- Right half of the white shell round an indoor robot's base; it comes off sideways for service.
- Datum: robot's middle, x forward, right is -y, z from the floor.
- Seat: z 187.2, M5 threads at x ±185, y -226. Nothing above 190, where a scanner looks out.
- Inside: frame 766 x 532, R80, to z 56; wheel 140 in diameter, outer face y -263. Outside: within 794 x 560.
- Bumpers: z 20 to 46, round both ends to x ±246.
- Front: camera at y 0, z 168, needs 84 x 20.
- Rear: panel 260.5 wide at its face, z 67 to 189.
- Right side: M20 socket at x -224, z 122.
- Corner lights: 5.4 high at z 114, from 17° to 73° round centres x ±303, y -186.
- The other half meets it at y 0. Inside each end, at y -20 and z 49 to 62, an ABS block 24 wide is cemented to the wall; it straddles the frame's rim and holds the seam in line.
- 10 to 40 °C; 200 a year.

A shell nearly 800 mm long at 200 a year does not pay for an injection mould. I vacuum-form it from 5 mm ABS, which leaves about 2.8 mm, and rout the openings.

The wall leans in by 3° so that it leaves the form. At its foot the full outline is 786 x 552 with R90 corners, which clears the frame and stays behind the bumpers. From z 146 a shoulder leans in 13 mm to the top at 190, with a large radius that helps the sheet to stretch.

The top flange lies on the seat, with an ear at each screw. The holes are 6.6 mm: over 30 °C ABS grows about 0.4 mm more than steel at each screw, and the hole leaves 0.8.

The lower edge is cut up to z 48 over the bumpers, 2 mm clear, and hangs to 22 between them. The rear opening is 264 wide, for about 1.7 mm a side. The light slits are 6 mm high. The edge stops 0.5 mm short of the centre line.

CAD program (CadQuery, mm):

```python
"""Right skirt."""

import math
import cadquery as cq

CORNER_X, CORNER_Y = 303, 186
SKIRT_R, SKIRT_Z, SKIRT_TOP, SKIRT_DRAFT = 90, 22, 190, 3
SHOULDER_Z, SHOULDER_IN, SHOULDER_BLEND, TOP_BLEND = 146, 13, 50, 10
SKIRT_T = 2.8  # what forming leaves of a 5 mm sheet
SKIRT_MOUTH, SKIRT_EAR = 58, 26  # the top flange ends here, but for an ear at each post
DOCK_W, DOCK_Z, DOCK_R, DOCK_FLARE_Z, DOCK_FLARE_R = 264, 63, 8, 165, 40
SLIT_Z, SLIT_H, SLIT_FROM, SLIT_TO = 114, 6, 17, 73  # degrees round each corner
SLIT_END_R, SLIT_SINK = 40, 4.5  # the slit's ends run out as a saw leaves them
WINDOW_W, WINDOW_H, WINDOW_Z, WINDOW_R = 84, 20, 168, 6
SOCKET_X = -224
SOCKET_Z = 122
SOCKET_D = 20
SKIRT_SEAM, SKIRT_HOLE = 1, 6.6  # the halves meet at the ends; their screws have room for heat and tolerance
POST_X = 185
POST_Y = 226
BUMPER_Z = 20
BUMPER_H = 26
BUMPER_END = 246
BUMPER_GAP = 2
EYE_FRONT = 371


def plan(r):
    """The base's outline with corners of radius r."""
    return cq.Sketch().rect(2 * (CORNER_X + r), 2 * (CORNER_Y + r)).vertices().fillet(r)


def skirt_r(z):
    """The skirt's corner radius at height z, below the shoulder."""
    return SKIRT_R - (z - SKIRT_Z) * math.tan(math.radians(SKIRT_DRAFT))


def skirt_body(inset=0, below=0):
    """The skirt's outer form, or the form that lies inset within it, carried on below its foot."""
    lean, draft = math.atan2(SHOULDER_IN, SKIRT_TOP - SHOULDER_Z), math.radians(SKIRT_DRAFT)
    knee_z = SHOULDER_Z - inset * math.sin((lean + draft) / 2) / math.cos((lean - draft) / 2)
    knee_r = skirt_r(knee_z) - inset / math.cos(draft)
    foot_z = SKIRT_Z - below
    foot_r = skirt_r(foot_z) - inset / math.cos(draft)
    shoulder = (
        cq.Workplane("XY", origin=(0, 0, knee_z))
        .placeSketch(plan(knee_r))
        .extrude(SKIRT_TOP - inset - knee_z, taper=math.degrees(lean))
    )
    return (
        cq.Workplane("XY", origin=(0, 0, foot_z))
        .placeSketch(plan(foot_r))
        .extrude(knee_z - foot_z, taper=SKIRT_DRAFT)
        .union(shoulder)
        .edges()
        .filter(lambda e: abs(e.Center().z - knee_z) < 0.01)
        .fillet(SHOULDER_BLEND - inset)
        .faces(">Z")
        .edges()
        .fillet(TOP_BLEND - inset)
    )


SOCKET_WAY = (0, -math.cos(math.radians(SKIRT_DRAFT)), math.sin(math.radians(SKIRT_DRAFT)))
SOCKET_AT = (SOCKET_X, -CORNER_Y - skirt_r(SOCKET_Z), SOCKET_Z)
DOCK_BACK, WINDOW_BACK = -CORNER_X - SKIRT_MOUTH + 1, EYE_FRONT - 1
SLIT_PATH_R = round(skirt_r(SLIT_Z) - SLIT_SINK + SLIT_END_R)


def dock_opening():
    """The opening for the docking panel, in y and z; it flares through the shoulder."""
    half, top = DOCK_W / 2, DOCK_FLARE_Z + DOCK_FLARE_R
    return (
        cq.Workplane("YZ", origin=(DOCK_BACK, 0, 0))
        .moveTo(0, DOCK_Z)
        .lineTo(half - DOCK_R, DOCK_Z)
        .tangentArcPoint((DOCK_R, DOCK_R))
        .lineTo(half, DOCK_FLARE_Z)
        .tangentArcPoint((DOCK_FLARE_R, DOCK_FLARE_R))
        .lineTo(0, top)
        .mirrorY()
        .extrude(-60)
    )


def camera_window():
    return (
        cq.Workplane("XY", origin=(WINDOW_BACK, 0, WINDOW_Z))
        .box(30, WINDOW_W, WINDOW_H, centered=(False, True, True))
        .edges("|X")
        .fillet(WINDOW_R)
    )


def skirt_mouth():
    top = cq.Workplane("XY", origin=(0, 0, SKIRT_TOP))
    ears = (
        top.rarray(2 * POST_X, 2 * (POST_Y + 20), 2, 2)
        .slot2D(40 + SKIRT_EAR, SKIRT_EAR, 90)
        .extrude(-SKIRT_T)
    )
    return (
        top.placeSketch(plan(SKIRT_MOUTH))
        .extrude(-SKIRT_T)
        .cut(ears)
        .edges("|Z")
        .filter(lambda e: abs(e.Center().x) < CORNER_X - 1 and abs(e.Center().y) > CORNER_Y + SKIRT_MOUTH - 1)
        .fillet(5)
    )


def corner_slits():
    """The slits round the four corners."""

    def polar(r, degrees):
        return r * math.cos(math.radians(degrees)), r * math.sin(math.radians(degrees))

    start, end = SLIT_FROM + 3, SLIT_TO - 3  # the middle of the slit's round ends
    middle = (start + end) / 2
    inner, outer = SLIT_PATH_R - SLIT_END_R, SLIT_PATH_R + SLIT_END_R
    return (
        cq.Workplane("XY", origin=(CORNER_X, CORNER_Y, SLIT_Z))
        .moveTo(*polar(inner, start))
        .threePointArc(polar(inner, middle), polar(inner, end))
        .tangentArcPoint(polar(outer, end), relative=False)
        .threePointArc(polar(outer, middle), polar(outer, start))
        .tangentArcPoint(polar(inner, start), relative=False)
        .close()
        .extrude(SLIT_H / 2, both=True)
        .mirror("YZ", union=True)
        .mirror("XZ", union=True)
    )


screw_holes = (
    cq.Workplane("XY", origin=(0, 0, SKIRT_TOP))
    .rarray(2 * POST_X, 2 * POST_Y, 2, 2)
    .circle(SKIRT_HOLE / 2)
    .extrude(-SKIRT_T)
)
bumpers = (
    cq.Workplane("XY", origin=(0, 0, BUMPER_Z))
    .pushPoints([(side * (BUMPER_END - BUMPER_GAP + 100), 0) for side in (-1, 1)])
    .box(200, 600, BUMPER_H + BUMPER_GAP, centered=(True, True, False))
)
socket = (
    cq.Workplane(cq.Plane(origin=SOCKET_AT, xDir=(1, 0, 0), normal=SOCKET_WAY))
    .circle((SOCKET_D + 0.5) / 2)
    .extrude(-2 * SKIRT_T)
)
left_half = cq.Workplane("XY", origin=(0, -SKIRT_SEAM / 2, 0)).box(1000, 500, 1000, centered=(True, False, True))

skirt = (
    skirt_body()
    .cut(skirt_body(SKIRT_T, 1))
    .cut(skirt_mouth())
    .cut(screw_holes)
    .cut(dock_opening())
    .cut(camera_window())
    .cut(bumpers)
    .cut(corner_slits())
    .cut(socket)
    .cut(left_half)
)

result = skirt
```
